Visitors stand in their own shoes on a plastic foot carrier that slopes 16° toe down. Something has to stop the shoe sliding on it.

Measure from the carrier's heel end, on its centreline:
- There is a recess 0.5 mm deep. It has a 42 mm radius heel centred at 46 mm, is 84 mm wide to 85 mm, widens to 110 mm by 185 mm, and ends in a 55 mm radius toe centred at 219 mm.
- A heel stop's foot fills the heel end of the recess, in to a 37 mm radius about the 46 mm point.
- Three countersunk screws sit at 30, 172 and 196 mm in 11.4 mm sinks. They must stay reachable.
- Load is 2.0 kN, straight down.
- Wet shoes and sweat. 40 a year.

On a 16° slope the shoe stays put if friction exceeds tan 16° = 0.29, which rubber should give even against a damp sole. I use 1 mm sheet glued into the recess. Half its thickness stands proud for the shoe to press on, and the recess wall guards the edge against peeling.

Ahead of the heel's curve the outline keeps 0.5 mm from that wall, so the sheet drops in without buckling. At the heel it is cut to a 36.5 mm radius, which clears the stop's foot by the same 0.5 mm.

Three 12 mm holes clear the screw sinks, so the carrier can be taken apart with the sheet still glued down. It is a flat laser-cut part and needs no tool.

The model, in CadQuery:

```python
"""Grip sheet."""

import cadquery as cq

CARRIER_L = 278
HEEL_HALF = 46
BALL_HALF = 59
WAIST = (85, 185)
RIBS = (30, 42, 54, 66, 84, 102, 120, 138)  # of the carrier, under its deck; they only place the screws here
BALL_RIBS = range(160, 221, 12)
GRIP_T = 1
GRIP_INSET = 4
GRIP_GAP = 0.5
GRIP_HOLE = 12
HEEL_ROOT_T = 6
HEEL_ROOT_R = 3
HEEL_FOOT_T = HEEL_ROOT_T + HEEL_ROOT_R
SPINE_SCREWS = (RIBS[0], BALL_RIBS[1], BALL_RIBS[3])


def carrier_outline(inset):
    heel, ball = WAIST
    middle = ((heel + ball) / 2, (HEEL_HALF + BALL_HALF) / 2)
    return (
        cq.Workplane("XY")
        .moveTo(HEEL_HALF, -HEEL_HALF)
        .lineTo(heel, -HEEL_HALF)
        .tangentArcPoint((middle[0], -middle[1]), relative=False)
        .tangentArcPoint((ball, -BALL_HALF), relative=False)
        .lineTo(CARRIER_L - BALL_HALF, -BALL_HALF)
        .threePointArc((CARRIER_L, 0), (CARRIER_L - BALL_HALF, BALL_HALF))
        .lineTo(ball, BALL_HALF)
        .tangentArcPoint(middle, relative=False)
        .tangentArcPoint((heel, HEEL_HALF), relative=False)
        .lineTo(HEEL_HALF, HEEL_HALF)
        .threePointArc((0, 0), (HEEL_HALF, -HEEL_HALF))
        .close()
        .offset2D(-inset)
    )


# room for the heel stop's foot
heel_room = (
    cq.Workplane("XY")
    .center(HEEL_HALF / 2, 0)
    .rect(HEEL_HALF, 2 * HEEL_HALF)
    .extrude(GRIP_T)
    .cut(
        cq.Workplane("XY")
        .center(HEEL_HALF, 0)
        .circle(HEEL_HALF - HEEL_FOOT_T - GRIP_GAP)
        .extrude(GRIP_T)
    )
)

sheet = (
    carrier_outline(GRIP_INSET + GRIP_GAP)
    .extrude(GRIP_T)
    .cut(heel_room)
    .faces(">Z")
    .workplane(origin=(0, 0, 0))
    .pushPoints([(u, 0) for u in SPINE_SCREWS])
    .hole(GRIP_HOLE)
)

result = sheet
```
